A servo drive's circuit boards need a weatherproof enclosure, open at both ends for assembly. Datum: shaft axis and front end, z = 0, y up.

- End pieces: 56 mm square, at z = 0 and z = 58, each with M2.5 screws at (±24.3, ±24.3). Joints keep out water jets, using rings of 1 mm cord.
- Upright boards: 48 mm wide, y = -24 to 15, corners cut at x + y = 41.
- Connector board: 45 mm wide, y = 17.4 to 19.
- Ports through the top, outer face y = 28: M8 × 0.5 at z = 7.5, x = ±15.3; M12 × 1 at z = 28, x = ±13.3; M12 × 1 at z = 42.5, x = 0. Port tails are 4.5 mm long, except the plug's at x = 0, which is 5.2 mm; all have 1 mm rings under their heads.
- Each M8 insert has an 8 mm base reaching up to y = 23.5.
- Inside air: about 95 °C.
- Quantity: 3,000 a year.

The section is the same from end to end, so an extruded 6063-T6 profile gives both outline and room. Sawing and milling finish the ends and ports.

Side walls are 3 mm. The top is 4.5 mm, which leaves 3.75 mm of port thread below each 0.75 mm ring seat. The room's corners are cut to leave metal for the M2.5 threads.

A groove 1.5 mm wide and 0.75 mm deep runs round each end and squeezes the 1 mm cord by a quarter. It passes inside the screws, so they need no seals of their own.

An M8 insert's base reaches x = 19.3, but the flat ceiling ends at about 17.8. An 8.8 mm relief, 1.5 mm deep, clears it with 0.4 mm all round. Cutting this locally keeps metal at the corner screws.

CAD program (build123d, mm):

```python
"""Electronics box."""

import math
from build123d import *

SIZE = 56
CORNER = 3.5
PLATE_END = 108.5
BOX_END = 166.5
EDGE = 0.3
SEAM = 0.15
BOX_SCREW_AT = 24.3  # M2.5 screws in the box's ends
BOX_TAPPED = 8
PITCH = {2.5: 0.45, 3: 0.5, 4: 0.7}
WALL = 3
TOP_WALL = 4.5
ROOM_CUT = 42.5
ROOM_R = 3
SEAL_AT = 26.5
SEAL_CUT = 44.6
SEAL_R = 4
SEAL_GROOVE_W = 1.5
SEAL_GROOVE = 0.75
BUS_AT, BUS_SIDE, M12_AT, M12_SIDE, PLUG_AT = 116, 15.3, 136.5, 13.3, 151
PORT_SINK = 0.75
PORT_SINK_OVER = 2.6
PORTS = [(BUS_AT, -BUS_SIDE, 8, 0.5), (BUS_AT, BUS_SIDE, 8, 0.5), (M12_AT, -M12_SIDE, 12, 1), (M12_AT, M12_SIDE, 12, 1), (PLUG_AT, 0, 12, 1)]  # station, side, thread, pitch
BASE_RELIEF_D = 8.8
BASE_RELIEF = 1.5
DOWN = (Align.CENTER, Align.CENTER, Align.MAX)
ROOM_HALF, CEILING = SIZE / 2 - WALL, SIZE / 2 - TOP_WALL


def corners(x, y):
    return [(x, y), (-x, y), (-x, -y), (x, -y)]


BOX_SCREWS = corners(BOX_SCREW_AT, BOX_SCREW_AT)


def square_outline():
    with BuildSketch(mode=Mode.PRIVATE) as outline:
        RectangleRounded(SIZE, SIZE, CORNER)
    return outline.sketch


def octagon(half, top, cut, radius):
    """A square of that half width, ending at y = top, whose corners are cut along x + y = cut and rounded."""
    with BuildSketch(mode=Mode.PRIVATE) as outline:
        with Locations((0, (top - half) / 2)):
            Rectangle(2 * half, top + half)
        Rectangle(cut * math.sqrt(2), cut * math.sqrt(2), rotation=45, mode=Mode.INTERSECT)
        fillet(outline.vertices(), radius)
    return outline.sketch


def room_outline(inset=0):
    return octagon(ROOM_HALF - inset, CEILING - inset, ROOM_CUT - inset * math.sqrt(2), ROOM_R)


def seal_outline(outset=0):
    return octagon(SEAL_AT + outset, SEAL_AT + outset, SEAL_CUT + outset * math.sqrt(2), SEAL_R + outset)


def half_section(points):
    """The (radius, z) outline of a round piece, to revolve about z."""
    with BuildSketch(Plane.XZ, mode=Mode.PRIVATE) as section:
        with BuildLine():
            Polyline(*points, close=True)
        make_face()
    return section.sketch


def drill_depth(d, tapped):
    return tapped + 3 * PITCH[d]


def tapped_hole(d, tapped):
    """A blind tapped hole from z = 0 down, with its countersunk mouth and the tap drill's end."""
    core, drilled = (d - PITCH[d]) / 2, drill_depth(d, tapped)
    with BuildPart(mode=Mode.PRIVATE) as hole:
        revolve(half_section([(0, 0), (d / 2 + 0.1, 0), (d / 2, -0.1), (d / 2, -tapped), (core, -tapped), (core, -drilled), (0, -drilled - 0.6 * core)]), Axis.Z)
    return hole.part


def facing_front(z):
    """A work plane at z whose holes run toward the rear."""
    return Plane((0, 0, z), x_dir=(1, 0, 0), z_dir=(0, 0, -1))


def rim(part, z):
    """The outer edges of the largest flat face at z."""
    return max((f for f in part.faces().filter_by(Plane.XY) if abs(f.center().Z - z) < 1e-4), key=lambda f: f.area).outer_wire().edges()


length = BOX_END - PLATE_END
with BuildPart() as box:
    extrude(square_outline(), length)
    chamfer(rim(box, 0) + rim(box, length), SEAM)
    extrude(room_outline(), length, mode=Mode.SUBTRACT)
    chamfer([edge for end in (0, -1) for edge in box.faces().sort_by(Axis.Z)[end].inner_wires()[0].edges()], EDGE)
    with BuildSketch(Plane.XY, Plane.XY.offset(length - SEAL_GROOVE)):
        add(seal_outline(SEAL_GROOVE_W / 2))
        add(seal_outline(-SEAL_GROOVE_W / 2), mode=Mode.SUBTRACT)
    extrude(amount=SEAL_GROOVE, mode=Mode.SUBTRACT)
    with Locations(facing_front(0), Plane.XY.offset(length)):
        with Locations(*BOX_SCREWS):
            add(tapped_hole(2.5, BOX_TAPPED), mode=Mode.SUBTRACT)
    for station, side, thread, _ in PORTS:
        with Locations(Plane((side, SIZE / 2, station - PLATE_END), z_dir=(0, 1, 0))):
            CounterBoreHole(thread / 2, (thread + PORT_SINK_OVER) / 2, PORT_SINK, TOP_WALL + 1)
    with Locations(*[Plane((side, CEILING, station - PLATE_END), z_dir=(0, 1, 0)) for station, side, _, _ in PORTS[:2]]):
        Cylinder(BASE_RELIEF_D / 2, BASE_RELIEF, align=DOWN, mode=Mode.SUBTRACT)

result = box.part
```
